- Job: the ledge round the inside top of a robot's welded sheet tub. It carries the removable deck and gives its seal a flat seat.
- Tub inside: 530 × 732 mm, corners clipped by 73 mm. Side walls are 4 mm thick, end walls 3 mm.
- Notches in the wall tops, 40.3 mm wide and 4 mm deep: two in each side, 184 mm either way from the middle, and one amid each end.
- Deck underside: 3 mm above the wall tops. Its seal lies against the walls, 9 mm wide, and must be squeezed to 4 mm.
- Deck screws pass through the walls at ±135 mm on the ends, and at ±92 and ±276 mm on the sides. The deck must rest on metal beside each.
- Load: up to 50 N at each rest, when the robot is pushed.
- Keep at least 460 × 660 mm open for the battery and electrics.
- Two ribs under the deck hang 24 mm down through the opening. They lie across the tub, 30 and 180 mm ahead of its middle, and are 490 mm long and 44 mm wide.
- Damp air; 60 a year.

The seal needs one flat, unbroken seat, so the rim is a single laser-cut ring of 3 mm 5052 sheet without bends. It can be welded to the tub and coated with it.

Its top lies 1 mm below the wall tops, which leaves the 4 mm that the seal asks. Six tabs, 40 mm long, lie in the notches and reach the outside of the walls. They hold the tub to size while it is welded.

The ledge is 16 mm wide. The deck rests on twelve threaded standoffs, one beside each screw and 14 mm in from the wall, which keeps them clear of the 9 mm seal. Their 7.1 mm holes would break through the ledge's inner edge, so each has a round ear of 18 mm. Between the ears, 484 × 686 mm stays open. The deck's ribs come down where there are no ears, and pass the ledge with 4 mm to spare at each end.

CAD program (CadQuery, mm):

```python
"""Tub rim."""

import math
import cadquery as cq

STANDOFF_HOLE = {3: 4.2, 4: 7.1}
THICK = 3
TUB_X, TUB_Y, TUB_CLIP = 269, 369, 76  # half width, half length, clipped corners
SIDE_T = 4  # the walls that carry the axles
RIM_W = 16  # ledge for the deck gasket
FRONT_X = TUB_X - TUB_CLIP
INNER_X = TUB_X - SIDE_T
DIAGONAL = FRONT_X + TUB_Y - THICK * math.sqrt(2)  # x + y on the inside of a clipped corner
DECK_SCREW_X = (-135, 135)
DECK_SCREW_Y = (-276, -92, 92, 276)
SEAT_INSET = 14
SEAT_EAR_D = 18
TAB_L = 40
RIM_TAB_Y = (-184, 184)


def flip(spots, u=-1, v=1):
    return [(u * a, v * b) for a, b in spots]


def clipped(half_x, half_y, clip):
    """A rectangle with its corners cut off at 45 degrees."""
    quarter = [(half_x, half_y - clip), (half_x - clip, half_y)]
    return quarter + flip(quarter[::-1]) + flip(quarter, -1, -1) + flip(quarter[::-1], 1, -1)


def ledge(inset, half_x=INNER_X):
    """The inside of the tub's walls, drawn in by so much."""
    x, y = half_x - inset, TUB_Y - THICK - inset
    return clipped(x, y, x + y - DIAGONAL + inset * math.sqrt(2))


DECK_SEATS = [(x, end * (TUB_Y - THICK - SEAT_INSET)) for end in (-1, 1) for x in DECK_SCREW_X] + [(side * (INNER_X - SEAT_INSET), y) for side in (-1, 1) for y in DECK_SCREW_Y]

side_tabs = cq.Workplane("XY").pushPoints([(0, y) for y in RIM_TAB_Y]).rect(2 * TUB_X, TAB_L).extrude(THICK)
end_tabs = cq.Workplane("XY").rect(TAB_L, 2 * TUB_Y).extrude(THICK)
opening = cq.Workplane("XY").polyline(ledge(RIM_W)).close().extrude(THICK).edges("|Z").fillet(10)
ears = cq.Workplane("XY").pushPoints(DECK_SEATS).circle(SEAT_EAR_D / 2).extrude(THICK)
holes = cq.Workplane("XY").pushPoints(DECK_SEATS).circle(STANDOFF_HOLE[4] / 2).extrude(THICK)

rim = (
    cq.Workplane("XY")
    .polyline(ledge(0))
    .close()
    .extrude(THICK)
    .edges("|Z")
    .fillet(THICK + 1)
    .union(side_tabs)
    .union(end_tabs)
    .cut(opening)
    .union(ears)
    .cut(holes)
)

result = rim
```
